This seal keeps water out of the box that holds a pool robot's battery, motors and board. It has to hold at 3 m depth, about 0.3 bar, for several summers, and survive being opened for repair.

The flange has a groove 3.8 mm wide and 2.4 deep. Its centre line is a rectangle of 218.6 x 126.1 mm with corners of 7.3 mm radius. A flat plastic cover, 3 mm thick with ribs, closes it face to face. Sixteen screws sit 5.5 mm outside the groove's centre line, 40 to 45 mm apart but for one gap of 57 on each short side, in plastic threads, so don't ask for a high closing force. One per robot, 20,000 a year.

A round cord of 3 mm suits this groove. The cover squeezes it from 3.0 to 2.4 mm, a fifth, which leaves some squeeze where the plastic bows between screws. Its section of 7.1 mm² fills 78 % of the groove's 9.1 mm², so the rubber has somewhere to go and the cover still closes face to face. A cord that filled the groove would hold the flange open and load the plastic threads.

Silicone is soft, so the closing force stays low, and it recovers well after years under squeeze. That matters when the box is opened and shut again.

The seal is pressed as a closed loop in the groove's own shape. Cord cut from a reel would need a glued joint, the likeliest place for a leak, and would have to be coaxed round four tight corners. The mould parts in the cord's middle plane.

CAD program (OpenSCAD, mm):

```openscad
// Box seal. A loop of round cord; z = 0 is its middle.

$fn = 96;

BOX_X = 105;
BOX_FRONT = 29.5;
BOX_REAR = 147;
GROOVE_AT = 4.3;
CORD = 3;

eps = 0.01;

// The middle line of the cord: the box's opening, grown by GROOVE_AT.
corner_r = min(3 + GROOVE_AT, 8);
half_x = BOX_X + GROOVE_AT;
half_y = (BOX_REAR - BOX_FRONT) / 2 + GROOVE_AT;
corner_x = half_x - corner_r;
corner_y = half_y - corner_r;


// A straight length of cord along x, run slightly into the corners.
module straight(length) {
    rotate([0, 90, 0])
        cylinder(d = CORD, h = length + 2 * eps, center = true);
}


// A quarter turn of cord, from +x to +y.
module corner() {
    rotate_extrude(angle = 90)
        translate([corner_r, 0])
            circle(d = CORD);
}


module seal() {
    for (side = [-1, 1]) {
        translate([0, side * half_y, 0])
            straight(2 * corner_x);
        translate([side * half_x, 0, 0])
            rotate([0, 0, 90])
                straight(2 * corner_y);
    }

    for (c = [[1, 1, 0], [-1, 1, 90], [-1, -1, 180], [1, -1, 270]])
        translate([c[0] * corner_x, c[1] * corner_y, 0])
            rotate([0, 0, c[2]])
                corner();
}


translate([0, (BOX_FRONT + BOX_REAR) / 2, 0])
    seal();
```
